- End plate of a blasting robot's forearm. It carries the roll reducer outside and locates the motors inside.
- Datum: reducer axis and the plate's outer face.
- Forearm: box section 180 x 120 x 5, corner radius 20, welded to the inner face.
- Reducer: pilot 74, entering from outside; flange 110, with eight M4 screws on a 102 circle, starting at 22.5°.
- Motor plate: on four M6 spacers at (±72, ±40), with two 8 mm dowels at (50, 40) and (-50, -40). Its motors drive gears on the reducer's axis at 49.5 centres, so it must sit true to the pilot.
- Load: 280 Nm of bending from the wrist, 204 Nm of peak roll torque.
- 12 a year.

Two gear meshes depend on where the motor plate sits relative to the reducer, so the pilot seat and the dowel holes belong to one set-up. They are bored and reamed after the plate is welded to the forearm, since welding would move them.

The plate is S355, laser-cut to the forearm's own 180 × 120 outline, so the weld runs round a flush edge.

It is 12 mm thick. The bending puts 4 × 280 Nm / (8 × 0.102 m) = 1.4 kN on the worst M4 screw, and twelve millimetres of steel give that screw room for up to three diameters of thread. The M6 spacers screw into the same thickness.

The 74 mm seat has a lead-in on the outer face, where the reducer enters. The dowel holes are reamed 0.02 mm under size, so that the dowels stay in this plate when the motors are lifted off.

The part in CadQuery (millimetres):

```python
"""Forearm nose."""

import math
import cadquery as cq


def ring(pcd, count, start=0):
    """Spots on a pitch circle."""
    turns = [math.radians(start + 360 * k / count) for k in range(count)]
    return [(pcd / 2 * math.cos(a), pcd / 2 * math.sin(a)) for a in turns]


def four(x, y):
    """A spot and its mirror images, anticlockwise."""
    return [(x, y), (-x, y), (-x, -y), (x, -y)]


SNUG = 0.02
LEAD_IN = 0.5
WAVE = dict(pilot=74, pcd=102, bolts=8)
FOREARM = dict(width=180, depth=120, r=20, plate=12)
MOTOR_PLATE = dict(posts=four(72, 40), dowels=[(50, 40), (-50, -40)])

part = (
    cq.Workplane("XY")
    .box(FOREARM["width"], FOREARM["depth"], FOREARM["plate"], centered=(True, True, False))
    .edges("|Z")
    .fillet(FOREARM["r"])
)

# A fitted bore whose mouth, at the bottom, has a lead-in.
part = (
    part.faces(">Z")
    .workplane(origin=(0, 0, 0))
    .hole(WAVE["pilot"])
    .faces("<Z")
    .edges(cq.selectors.RadiusNthSelector(-1))
    .chamfer(LEAD_IN)
)

part = (
    part.faces(">Z")
    .workplane(origin=(0, 0, 0))
    .pushPoints(ring(WAVE["pcd"], WAVE["bolts"], 22.5))
    .hole(4)
    .pushPoints(MOTOR_PLATE["posts"])
    .hole(6)
    .pushPoints(MOTOR_PLATE["dowels"])
    .hole(8 - SNUG)
)

result = part
```
